In a toy rover, this part turns both front wheels when a pinion pushes it sideways. x runs across from the middle, z up from the pitch line.

- Pinion: 18 teeth, module 1, 20°, 8.8 mm wide, its axis at x = 0, z = 9 mm.
- The wheel carriers' pegs rise into it at x = ±27 mm and must turn freely. They are 4.8 mm thick, with a 6 mm collar and barbs 5.76 mm over, 7.06 mm apart. The set's hole is 5 mm with seats 6.2 × 0.9 mm.
- The pegs sit on 18 mm arms that swing 20° each way, so the part moves 6.2 mm sideways and 1.1 mm fore and aft. The arms are 8.8 mm wide, centred on the pegs, with tops at z = −4.6 mm, and end 4.4 mm beyond the pegs.
- Two chassis beams lie below, tops at z = −4.6 mm, from x = 4.6 to 13.4 mm on both sides. The travel must end against them.
- Load: 17 N along x at either end of travel, with 6 N downward.
- 100,000 a year.

Making the rack and the track rod one piece saves two joints and their play. Eyes at ±27 mm have the set's 5 mm hole, so the 4.8 mm pegs snap in and still turn. Between the eyes are twelve teeth, 37.7 mm long, which cover the 6.2 mm of travel each way with plenty over.

The underside is at z = −4.4 mm, 0.2 mm above the beams. When the pinion presses down, the beams back the bar before it can bend out of mesh.

Two lugs hang 2 mm below the underside. Their inner faces are at x = ±19.6 mm, so one meets a beam's side after 6.2 mm. They are only 3 mm wide fore and aft, because of the arms: at full lock an outer corner of a lug 4.4 mm wide would reach 0.04 mm into the side of the arm next to it, which only the peg's play would take up. At 3 mm it clears the arm by 0.2 mm. With 17 N about 1.1 mm below its root, a lug 2 × 3 mm sees some 9 MPa.

Acetal runs well against the gear. The mould parts below the teeth, and shallow pockets underneath thin the bar.

CAD program (build123d, mm):

```python
"""Rack. The track rod: teeth between two eyes, pitch line on z = 0, and lugs that meet the chassis at full lock."""

import math
from functools import cache
from build123d import *

PITCH = 9
GAP = 0.1  # a piece ends this far inside its grid cell
WIDTH = PITCH - 2 * GAP
DRAFT, OPEN_DRAFT = 0.6, 2  # on faces that fit, and in seats and pockets
LEAN = math.tan(math.radians(DRAFT))
HOLE_D, NOTCH = 5, (6, 1.5)
SEAT_D, SEAT_NOTCH, SEAT_DEPTH = 6.2, (6.8, 2.6), 0.9
MODULE, PRESSURE_ANGLE, BACKLASH = 1, 20, 0.12
KINGPIN, STEERING_ARM = 3, 2  # in pitches
LOCK = 20  # degrees each way
RACK_TEETH, RACK_LUG, RACK_PARTING = 12, (2, 3, 2), -2  # a lug's size along x, y and down; its width clears the arm at full lock
RACK_TRAVEL = STEERING_ARM * PITCH * math.sin(math.radians(LOCK))
UP = (Align.CENTER, Align.CENTER, Align.MIN)
DOWN = (Align.CENTER, Align.CENTER, Align.MAX)


def outline(points):
    with BuildSketch() as shape:
        with BuildLine():
            Polyline(*points, close=True)
        make_face()
    return shape.sketch


def turned(points):
    """A body of revolution about z through points (r, z)."""
    with BuildPart() as body:
        with BuildSketch(Plane.XZ):
            add(outline(points))
        revolve(axis=Axis.Z)
    return body.part


def drafted(shape, start, end, taper=DRAFT):
    """A sketch at z = start that narrows by its draft on the way to z = end."""
    with BuildPart() as body:
        with BuildSketch(Plane.XY.offset(start)):
            add(shape)
        extrude(amount=end - start, taper=taper)
    return body.part


def disc(d):
    return Face(Wire.make_circle(d / 2))


def slot(length, width):
    with BuildSketch() as shape:
        SlotOverall(length, width)
    return shape.sketch


@cache
def pin_hole(length=WIDTH, play=0.0):
    """A notched hole along z, with a seat for a collar or barb at each mouth; play widens it."""
    with BuildPart() as hole:
        for mouth, way in ((length / 2, -1), (-length / 2, 1)):
            for shape in (disc(HOLE_D + play + length * LEAN), slot(*NOTCH)):
                add(drafted(shape, mouth, 0))
            for shape in (disc(SEAT_D + play), slot(SEAT_NOTCH[0] + play, SEAT_NOTCH[1])):
                add(drafted(shape, mouth, mouth + way * (SEAT_DEPTH + play / 2), OPEN_DRAFT))
    return hole.part


root, step, slope = -1.25 * MODULE, math.pi * MODULE, math.tan(math.radians(PRESSURE_ANGLE))
half = step / 4 - BACKLASH / 2
with BuildPart() as rack:
    with Locations((0, 0, -WIDTH / 2)):
        Box(2 * KINGPIN * PITCH, WIDTH - 0.8, WIDTH / 2 + root, align=UP)
    with BuildSketch(Plane.XZ):
        with GridLocations(step, 1, RACK_TEETH, 1):
            add(outline([(-half + root * slope, root), (half - root * slope, root), (half - MODULE * slope, MODULE),
                         (MODULE * slope - half, MODULE)]))
    extrude(amount=WIDTH / 2 - 0.4, both=True)
    with GridLocations(2 * KINGPIN * PITCH, 1, 2, 1):
        add(turned([(0, -WIDTH / 2), (WIDTH / 2 - 0.05, -WIDTH / 2), (WIDTH / 2, RACK_PARTING), (WIDTH / 2 - 0.1, WIDTH / 2),
                    (0, WIDTH / 2)]))
        add(pin_hole(), mode=Mode.SUBTRACT)
    with GridLocations(PITCH + 0.5, 1, 4, 1):
        add(drafted(Face.make_rect(PITCH - 1, WIDTH - 4), -WIDTH / 2, root - 1.6, OPEN_DRAFT), mode=Mode.SUBTRACT)
    lug_x = 1.5 * PITCH - GAP + RACK_TRAVEL + RACK_LUG[0] / 2
    with Locations((-lug_x, 0, root), (lug_x, 0, root)):
        Box(RACK_LUG[0], RACK_LUG[1], WIDTH / 2 + root + RACK_LUG[2], align=DOWN)

result = rack.part
```
